- Steers a small grass-landing model aeroplane in yaw, 25° to each side.
- Datum: the foot of its hinge line, which leans back 27° from upright.
- Fin ahead: 86 mm high and 3.9 mm thick at the hinge, its edge 0.6 mm ahead of the line.
- Film tabs, 12.5 mm round and 0.1 mm thick, join the two, centred 24, 54 and 84 mm up the line.
- A horn sits on the right face. Its two 1.6 mm pegs lie 10.4 mm behind and 9.3 mm above the datum, and 15.4 mm behind and 10.0 mm above it.
- Below, the raised elevator's corner comes to 6.7 mm behind and 1.1 mm below the datum.
- Fastest flight 20 m/s: about 0.4 N of air load.
- 20,000 a year.

With 0.4 N spread over it, strength is no issue; the rudder has to be light, straight and hard to break. It is solid bead foam, moulded flat and parted on its middle plane.

Measured square to the hinge it is about 23 mm deep at the foot and 16 mm at half height. The deep foot gives the horn's pegs plenty of foam around them. Their holes are 1.7 mm, formed by pins in the mould.

Each face closes by 1° from the 3.9 mm hinge edge, which still leaves about 3 mm at the deepest point of the trailing edge for the beads to fill.

A foot cut level with the datum would pass only 1.1 mm over the raised elevator. I slope it up from 1 mm at the hinge to 4 mm at the rear, which gives almost 3 mm at that corner.

The front edge starts 0.6 mm behind the hinge line and leans back 3° to both faces, which leaves about 0.5 mm to the fin at 25°. Three sawn slits hold the tabs.

CAD program (CadQuery, mm):

```python
"""Rudder. x runs forward, y to the left, z up; the foot of the hinge line, the brief's datum, is at (62, 0, 44)."""

import math
import cadquery as cq

GLUE = 0.05
HINGE_GAP, HINGE_VEE = 0.6, 3  # half the groove, and how its sides lean
SLIT_D, SLIT_T, SLIT_DEPTH = 16, 0.4, 6.4  # the saw that cuts them, and how far from the hinge's line
RUDDER_FOOT, RUDDER_RAKE = cq.Vector(62, 0, 44), 27
FIN = [  # z, leading edge, trailing edge, thickness
    (44, 138, 35, 6.4), (48, 132, 34, 6.4), (54, 125.5, 33, 6.2), (66, 115, 30, 6), (82, 101, 25, 5.6), (106, 76, 12.5, 5.2), (120, 61, 2.5, 4.8), (126, 50, 0, 4.6), (129, 37, 3, 4.4), (130, 27, 8, 4.2)]
HINGE_T, FLAT = 3.9, 6  # tail surfaces: thickness at the hinge, and how far their flat faces run on ahead of it
WEDGE = 1  # each face closes by this angle only, which leaves a trailing edge that the foam fills
RUDDER_HORN_Z = 53
HORN_PEGS, HORN_PEG_D, HORN_PEG_L = (-10, -5), 1.6, 3.2
RUDDER_KNEE = cq.Vector(176, -6.4, 35.5)
TABS = [-24, -54, -84]  # along the hinge, the first beside the horn
LEFT = cq.Vector(0, 1, 0)


def tan(degrees):
    return math.tan(math.radians(degrees))


def even(rows, count, measure):
    """Rows at even steps, on curves that pass through the given ones and never overshoot them."""
    steps = [math.dist([a[k] for k in measure], [b[k] for k in measure]) for a, b in zip(rows, rows[1:])]
    rates = [[(v - u) / h for u, v in zip(a, b)] for a, b, h in zip(rows, rows[1:], steps)]
    slopes = [rates[0], *([2 * p * q / (p + q) if p * q > 0 else 0 for p, q in zip(a, b)] for a, b in zip(rates, rates[1:])), rates[-1]]
    out = []
    for i in range(count):
        s, k = i * sum(steps) / (count - 1), 0
        while k < len(steps) - 1 and s > steps[k]:
            s, k = s - steps[k], k + 1
        t, h = s / steps[k], steps[k]
        out.append([(1 + 2 * t) * (1 - t) ** 2 * a + t * (1 - t) ** 2 * h * p + t * t * (3 - 2 * t) * b + t * t * (t - 1) * h * q
                    for a, b, p, q in zip(rows[k], rows[k + 1], slopes[k], slopes[k + 1])])
    return out


RUDDER_AXIS = cq.Vector(-tan(RUDDER_RAKE), 0, 1).normalized()
RUDDER_FORE = LEFT.cross(RUDDER_AXIS)
RUDDER_HINGE = cq.Plane(RUDDER_FOOT, RUDDER_FORE, LEFT)


def rudder_line(z):
    return RUDDER_FOOT.x - (z - RUDDER_FOOT.z) * tan(RUDDER_RAKE)


def rudder_horn_seat():
    """On the rudder's right face, with the blade in line with the rod."""
    out = (LEFT * -1 - RUDDER_FORE * tan(WEDGE)).normalized()
    at = cq.Vector(rudder_line(RUDDER_HORN_Z), -HINGE_T / 2, RUDDER_HORN_Z) - (RUDDER_FORE - LEFT * tan(WEDGE))
    way = RUDDER_KNEE - at
    return cq.Plane(at, way - out * way.dot(out), out)


def foil(z, lead, trail, thick):
    """A tail surface's section: a round nose, then two flat faces that close toward the trailing edge."""
    hinge = rudder_line(z)
    rake = math.cos(math.radians(RUDDER_RAKE))

    def half(x):
        return HINGE_T / 2 + (x - hinge) * tan(WEDGE) * rake

    run = FLAT / rake
    start = hinge + run * math.tanh(((lead - hinge) / run - 0.5) / 2)
    crown = max(thick / 2, half(start))
    shape = [(0.35, half(start) + 0.9 * (crown - half(start))), (0.62, 0.97 * crown), (0.86, 0.8 * crown), (0.97, 0.46 * crown)]

    def side(s):
        return [cq.Vector(start, s * half(start), z), *(cq.Vector(start + u * (lead - start), s * h, z) for u, h in shape)]

    left, right = side(1), side(-1)
    spots = [1, *(math.sqrt(1 - u) for u, _ in shape)]
    nose = cq.Edge.makeSpline([*left, cq.Vector(lead, 0, z), *right[::-1]], parameters=[*(-s for s in spots), 0, *spots[::-1]])
    tail = [right[0], cq.Vector(trail, -half(trail), z), cq.Vector(trail, half(trail), z), left[0]]
    return cq.Wire.assembleEdges([nose, *(cq.Edge.makeLine(a, b) for a, b in zip(tail, tail[1:]))])


fin_skin = cq.Solid.makeLoft([foil(*row) for row in even(FIN, 22, (0, 1))])

# All that lies behind the moving side of the hinge's groove, which widens to both faces
near, far = -HINGE_GAP, -(HINGE_GAP + 10 * tan(HINGE_VEE))
behind_hinge = (
    cq.Workplane(cq.Plane(RUDDER_FOOT, RUDDER_FORE, RUDDER_AXIS))
    .polyline([(far, 10), (near, 0), (far, -10), (-60, -10), (-60, 10)])
    .close()
    .extrude(130, both=True)
)

# clear of the raised elevator
elevator_room = cq.Workplane("XZ").polyline([(30, 40), (66, 40), (66, 44.5), (30, 48.5)]).close().extrude(5, both=True)

seat = rudder_horn_seat()
pegs = [seat.toWorldCoords((x, 0, -HORN_PEG_L / 2)) for x in HORN_PEGS]
peg_holes = (
    cq.Workplane("XZ")
    .pushPoints([(p.x, p.z) for p in pegs])
    .circle(HORN_PEG_D / 2 + GLUE)
    .extrude(6, both=True)
)

# Where the hinge's tabs are let into the moving edge
slits = (
    cq.Workplane(RUDDER_HINGE)
    .pushPoints([(SLIT_D / 2 - SLIT_DEPTH, y) for y in TABS])
    .circle(SLIT_D / 2)
    .extrude(SLIT_T / 2, both=True)
)

result = (
    cq.Workplane(obj=fin_skin)
    .intersect(behind_hinge)
    .cut(elevator_room)
    .cut(peg_holes)
    .cut(slits)
)
```
